- Job: inner frame of a motorised hand; ties fingers, thumb, electronics and covers to the wrist.
- Axes: x toward the thumb, z up from the wrist, palm toward −y; mm.
- Four finger modules, 15 wide, bear from behind at y −5. Knuckles (x,z), lean toward +x: (31.5,88) 1.5°; (10,92) 0°; (−11.5,90) −2°; (−33,84) −4°. M2 screws from behind, ±5.4 across, 12.8 and 19.2 below each knuckle. Each module's lower end, screw heads included, is 42.2 below the knuckle and comes forward to y −4.9. Its drive link, 2.7 wide on the centre line, swings forward of y −5 down to 9.4 below the knuckle.
- Thumb drive: face y −8; M2 from behind at (26,14.7), (10.5,14.7), (20,29.3).
- M2 from the front: (−21.5,68.5), (20.8,70), (−36,38), (−5,6.5), (−1.5,12.3), (27.5,48).
- M2 board standoffs behind: (19.9,22), (−18.9,22), (20.3,62), (−20.8,62), (0,46).
- Wrist face z 2: M3 at x ±10.5, y −1.5 and 6.5.
- Motors lie behind y −3.5, above z 10.
- The thumb's lead, plug fitted, passes (20.5,39) in a 6 mm grommet.
- Load: 10 N on each fingertip, up to 177 above the wrist.
- 200 a year.

The thumb face at y −8 and the motors at −3.5 leave 4.5 mm, so the frame is a 3.6 mm plate. Four fingertips at 10 N bend it just above the wrist: 40 N x 169 mm = 6.8 N m on a section 44 mm wide gives about 71 MPa. Beside the window and the lead's slot, where less metal is left, the stress is about the same. 6061 carries that easily and mills well.

Each finger module gets a seat 0.6 mm deep and 15.1 mm wide, cut at its own angle, so the seat sets the splay and the screws only clamp. 3 mm remains there for the M2 threads. The outer two seats run out over the edge. At these two, index and little, the plate's top edge is only about 8.9 below the knuckle, and near 50° of flexion the drive links would foul a square rear corner by nearly 0.2 mm. That corner therefore has a 45° chamfer over the middle 6 mm of both seats. It starts 10.4 below the knuckle and clears the links by 0.3 mm.

Two feet, 6 mm high, reach back to y 10 and take the M3 threads. They are milled from the same block as the plate, so no joint lies in the load path. Round the grommet the plate is thinned to 1.5 mm, and a 4 mm slot to the edge lets the lead in with its plug on. There is also a 12 x 18 mm window.

The model, in build123d:

```python
"""Chassis."""

import math
from build123d import *

CLEAR = {1.6: 1.8, 2: 2.2, 3: 3.4, 4: 4.3}  # ISO 273 clearance holes
RING_T = 2
FOOT_SCREWS = [(x, y) for x in (-10.5, 10.5) for y in (-1.5, 6.5)]
FINGERS = {  # knuckle x, knuckle z, splay, proximal length, distal length, flexion as it stands
    "index": (31.5, 88, 1.5, 49, 43, 65),
    "middle": (10, 92, 0, 49, 43, 0),
    "ring": (-11.5, 90, -2, 49, 34, 0),
    "little": (-33, 84, -4, 42, 30, 0),
}
KNUCKLE_Y = 2
FORK_W = 15
FORK_FRONT = -7
FORK_END = -38.6
FORK_SCREWS = [(x, z) for z in (-12.8, -19.2) for x in (-5.4, 5.4)]
PLATE_T = 2
LINK_CHAMFER_W, LINK_CHAMFER_DOWN = 6, 10.4  # width, and where it starts below the knuckle
SWING_AT = (18.5, -29.6, 22)
MODULE = 0.8
SWING_TEETH = 24
FLEX_TEETH = 28
WORM_D = 9.6
SWING_CENTRES, FLEX_CENTRES = ((MODULE * teeth + WORM_D) / 2 for teeth in (SWING_TEETH, FLEX_TEETH))
CASE_R = 7.2
BASE_SCREWS = [(-7.5, -7.3), (8, -7.3), (-1.5, 7.3)]  # their heads clear the finger motors
BOOT_RING_SCREWS = [(-1.5, 12.3), (27.5, 48)]
UPPER_SCREWS, LOWER_SCREWS = [(-21.5, 68.5), (20.8, 70)], [(-36, 38), (-5, 6.5)]
CHASSIS_FRONT, CHASSIS_T = round(SWING_AT[1] + SWING_CENTRES + CASE_R, 2), 3.6
CHASSIS_BACK = CHASSIS_FRONT + CHASSIS_T
CHASSIS_OUTLINE = [(-17, RING_T, 0), (17, RING_T, 0), (26, 8, -3.5), (32, 13.4, 0), (35.5, 43.5, -3.5), (38.5, 51, 0), (38.5, 77.5, 0), (17, 81.7, 0), (2, 81.7, 0), (-18, 79, 0),
                   (-39.6, 72.7, 0), (-39.6, 34, 0), (-29, 23.7, -3.5), (-22, 8, 0)]
CHASSIS_FOOT = (6.5, 16, 10, 6)  # from and to across, back, height
CHASSIS_WINDOW, WINDOW_ROUND = (-10, 36, 12, 18), 3
GROMMET_AT, GROMMET_HOLE, GROMMET_T, GROMMET_ROOM, GROMMET_GATE = (20.5, 39), 6, 1.5, 11, 4  # the thumb's lead slips in from the edge with its plug on
BOARD_Z = 42
BOARD_HOLES = [(-19.9, -20), (18.9, -20), (-20.3, 20), (20.8, 20), (0, 4)]  # midway between the finger drives
UP = (Align.CENTER, Align.CENTER, Align.MIN)
FROM_X = (Align.MIN, Align.CENTER)
FROM_Y = (Align.CENTER, Align.MIN)
FAR = 120
CUT = Mode.SUBTRACT


def belt(*wheels):
    """The face inside a band laid anticlockwise round wheels (x, y, radius). Radius 0 is a corner, a negative one a hollow."""
    runs = []
    for (x, y, r), (u, v, s) in zip(wheels, wheels[1:] + wheels[:1]):
        heading = math.atan2(v - y, u - x) + math.asin((r - s) / math.hypot(u - x, v - y))
        out = Vector(math.sin(heading), -math.cos(heading))
        runs.append((Vector(x, y) + out * r, Vector(u, v) + out * s, s))
    edges = []
    for (start, end, radius), (following, _, _) in zip(runs, runs[1:] + runs[:1]):
        edges.append(Edge.make_line(start, end))
        if radius:
            edges.append(Edge.make_tangent_arc(end, end - start, following))
    return Face(Wire(edges))


def front(y):
    """The plane at that y, with x across and z up; it faces the viewer."""
    return Plane.XZ.offset(-y)


def knuckle(finger):
    x, z, splay = FINGERS[finger][:3]
    return Pos(x, KNUCKLE_Y, z) * Rot(0, splay, 0)


def chassis_holes():
    """The M2 holes (x, z): forks, palm cover, boot ring, standoffs."""
    forks = [(knuckle(f) * Pos(x, 0, z)).position for f in FINGERS for x, z in FORK_SCREWS]
    return [(p.X, p.Z) for p in forks] + UPPER_SCREWS + LOWER_SCREWS + BOOT_RING_SCREWS + [(-x, BOARD_Z + z) for x, z in BOARD_HOLES]


def chassis_seats():
    """The shallow seats (x, z) that set each finger's splay."""
    seats = []
    for finger, (x, z, splay, *_) in FINGERS.items():
        left, right, end = -FORK_W / 2 - 0.05 - 6 * (finger == "little"), FORK_W / 2 + 0.05 + 6 * (finger == "index"), FORK_END - PLATE_T - 4.5
        seats.append(Pos(x, z) * Rot(0, 0, -splay) * belt((left + 3.5, end, 3.5), (right - 3.5, end, 3.5), (right, 0, 0), (left, 0, 0)))
    return seats


BASE_HOLES = [(SWING_AT[0] - x, SWING_AT[2] + z) for x, z in BASE_SCREWS]

inner, outer, back, high = CHASSIS_FOOT
with BuildPart() as part:
    with BuildSketch(front(CHASSIS_BACK)):
        add(belt(*CHASSIS_OUTLINE))
        with Locations(CHASSIS_WINDOW[:2]):
            RectangleRounded(*CHASSIS_WINDOW[2:], WINDOW_ROUND, mode=CUT)
        with Locations(GROMMET_AT):
            Circle(GROMMET_HOLE / 2, mode=CUT)
            Rectangle(FAR, GROMMET_GATE, align=FROM_X, mode=CUT)
        with Locations(*chassis_holes()):
            Circle(2 / 2, mode=CUT)
        with Locations(*BASE_HOLES):
            Circle(CLEAR[2] / 2, mode=CUT)
    extrude(amount=CHASSIS_T)
    with BuildSketch(front(CHASSIS_BACK)):
        with Locations((-(inner + outer) / 2, RING_T), ((inner + outer) / 2, RING_T)):
            Rectangle(outer - inner, high, align=FROM_Y)
    extrude(amount=CHASSIS_BACK - back)
    with BuildSketch(front(KNUCKLE_Y + FORK_FRONT)):
        add(chassis_seats())
    extrude(amount=-CHASSIS_T, mode=CUT)
    with Locations(*[knuckle(f) * Pos(0, FORK_FRONT, -LINK_CHAMFER_DOWN) * Rot(-45, 0, 0) for f in ("index", "little")]):  # clears their drive links
        Box(LINK_CHAMFER_W, FAR, FAR, align=UP, mode=CUT)
    with BuildSketch(front(CHASSIS_FRONT + GROMMET_T)):
        with Locations(GROMMET_AT):
            Circle(GROMMET_ROOM / 2)
            Rectangle(FAR, GROMMET_ROOM, align=FROM_X)
    extrude(amount=-CHASSIS_T, mode=CUT)
    with Locations(*[(x, y, RING_T) for x, y in FOOT_SCREWS]):
        Cylinder(3 / 2, high, align=UP, mode=CUT)

result = part.part
```
